- Closes one end of a gripper's air cylinder and lets the piston rod through. 1,000 a year.
- Datum: the body's end face, z = 0, outward positive.
- Body: a 27 mm seat down to z −4.7, with an air notch in its side up to z −3.1.
- End plate, screwed hard onto the body: a 29 mm pocket to z 3, then a 16 mm hole to z 8.5. The cap centres the plate.
- Rod: 7.98 mm, guided elsewhere, with slight side movement.
- At full stroke the piston's 14 mm hub must land at z −1.3 on a rubber washer, 15 x 10 x 3 mm, held in the cap. Its 22 mm magnet then reaches z −1.5 and its 24.6 mm head z −4.5. Under air the washer gives, and all three go 0.3 to 0.4 mm further outward.
- The jaw's own rubber washer, 15 x 10 mm, lands on the cap at z 8.5.
- 7 bar, 5 to 70 °C.

The air pushes the cap outward with 0.7 x π/4 x (27² − 8²) = 366 N, so a 28.6 mm flange behind the end plate holds it without screws. The flange has 0.2 mm of play under it, and the plate always seats on the body.

The 26.95 mm spigot ends at z −3.3 and carries a 24 x 1.5 O-ring, clear of the air notch. Inside, a hollow 22.6 mm wide and 3.3 mm deep takes the magnet. Behind it a 14.6 mm recess grips the washer, with its floor at z 1.7.

The rod bore is 8.3 mm, 0.16 mm clear all round, so that the cap does not guide the rod. Two grooves hold 8 x 1.5 O-rings with 16 % squeeze, and the outer one wipes the rod for the inner. The 15.9 mm nose centres the plate and gives the jaw's washer its landing face.

It is turned from 6061-T6, with spigot, bore and seal grooves in one chucking so that they run true.

The model, in build123d:

```python
"""Cylinder cap. Origin in the plane of the body's end; the spigot points to -Z, into its seat."""

from build123d import *

LEAD = 0.3  # lead-in at bores and spigots
BODY_L = 76.2
PLATE_T = 8.5
STROKE = 25.4
BODY_END = BODY_L / 2
PISTON_X = 0.7  # inner face with the jaw closed
PISTON_LAND = 0.8
PISTON_HUB_L = 3.2
PISTON_GROOVE_W = 2.5
BAND_W = 2.5
BAND_GROOVE_W = BAND_W + 0.1
BAND_Z = 2 * PISTON_LAND + PISTON_GROOVE_W  # where its groove starts
PISTON_HEAD_L = BAND_Z + BAND_GROOVE_W + PISTON_LAND
PISTON_L = PISTON_HEAD_L + PISTON_HUB_L
MAGNET_D = 22
MAGNET_T = 3
CAP_SEAT_D = 27
CAP_SPIGOT_D, CAP_SPIGOT_L = CAP_SEAT_D - 0.05, 3.3
CAP_GROOVE_D, CAP_GROOVE_W, CAP_LAND = 24.6, 1.9, 0.8  # radial seal, 20 % squeeze
CAP_GROOVE_Z = CAP_LAND - CAP_SPIGOT_L  # where the groove starts
CAP_HOLLOW_D, CAP_HOLLOW_DEPTH = MAGNET_D + 0.6, MAGNET_T + 0.3  # takes the magnet with the jaw open, and is too deep for it to strike
CAP_FLANGE_D, CAP_POCKET_DEPTH = 28.6, 3
CAP_PLAY = 0.2  # under the flange, so that the end plate always seats on the body; the air holds the cap outward
CAP_PILOT = 16  # bore in the end plate
CAP_NOSE_D = CAP_PILOT - 0.1  # slip fit
CAP_BORE = 8.3  # clear of the rod, which is guided elsewhere
ROD_GROOVE_D, ROD_GROOVE_W = 10.5, 2  # 16 % squeeze
ROD_GROOVES = [2.6, 5.5]  # from the body's end; the outer ring wipes the rod for the inner one
CUSHION_D = 15
CUSHION_T = 3
CUSHION_SEAT = CUSHION_D - 0.4  # grips the cushion
CUSHION_X = PISTON_X + PISTON_L + STROKE  # where the piston lands
CAP_RECESS = CUSHION_X + CUSHION_T - (BODY_END - CAP_SPIGOT_L)
DOWN = (Align.CENTER, Align.CENTER, Align.MAX)
UP = (Align.CENTER, Align.CENTER, Align.MIN)


def lead_in(d, size=LEAD):
    Cone(d / 2, d / 2 + size, size, align=DOWN, mode=Mode.SUBTRACT)


def bored_hole(d, depth, lead=LEAD):
    Cylinder(d / 2, depth, align=DOWN, mode=Mode.SUBTRACT)
    if lead:
        lead_in(d, lead)


def outside_groove(root, start, width):
    """Round a turned piece, from height start upward."""
    with BuildSketch(Plane.XZ) as groove:
        with Locations((root / 2, start)):
            Rectangle(root, width, align=Align.MIN)
    revolve(groove.sketch, axis=Axis.Z, mode=Mode.SUBTRACT)


def on_top(z, way, spots=((0, 0),)):
    """Places (x, y) on a face square to Z."""
    return Locations(*[Plane((x, y, z), x_dir=(1, 0, 0), z_dir=(0, 0, way)).location for x, y in spots])


def rim(part, d, z):
    """The round edge of diameter d at height z on a turned piece."""
    return [e for e in part.edges().filter_by(GeomType.CIRCLE) if abs(e.radius - d / 2) < 1e-4 and abs(e.arc_center.Z - z) < 1e-4]


with BuildPart() as cap:
    with Locations((0, 0, CAP_PLAY)):
        Cylinder(CAP_SPIGOT_D / 2, CAP_SPIGOT_L + CAP_PLAY, align=DOWN)
        Cylinder(CAP_FLANGE_D / 2, CAP_POCKET_DEPTH - CAP_PLAY, align=UP)
    Cylinder(CAP_NOSE_D / 2, PLATE_T, align=UP)
    chamfer(rim(cap, CAP_SPIGOT_D, -CAP_SPIGOT_L) + rim(cap, CAP_FLANGE_D, CAP_POCKET_DEPTH) + rim(cap, CAP_NOSE_D, PLATE_T), LEAD)
    outside_groove(CAP_GROOVE_D, CAP_GROOVE_Z, CAP_GROOVE_W)
    with on_top(-CAP_SPIGOT_L, -1):
        bored_hole(CAP_HOLLOW_D, CAP_HOLLOW_DEPTH)
        with Locations((0, 0, -CAP_HOLLOW_DEPTH)):
            bored_hole(CUSHION_SEAT, CAP_RECESS - CAP_HOLLOW_DEPTH)
        with Locations((0, 0, -CAP_RECESS)):
            bored_hole(CAP_BORE, CAP_SPIGOT_L + PLATE_T)
    with Locations(*[(0, 0, z) for z in ROD_GROOVES]):
        Cylinder(ROD_GROOVE_D / 2, ROD_GROOVE_W, align=UP, mode=Mode.SUBTRACT)
    with Locations((0, 0, PLATE_T)):
        lead_in(CAP_BORE)

result = cap.part
```
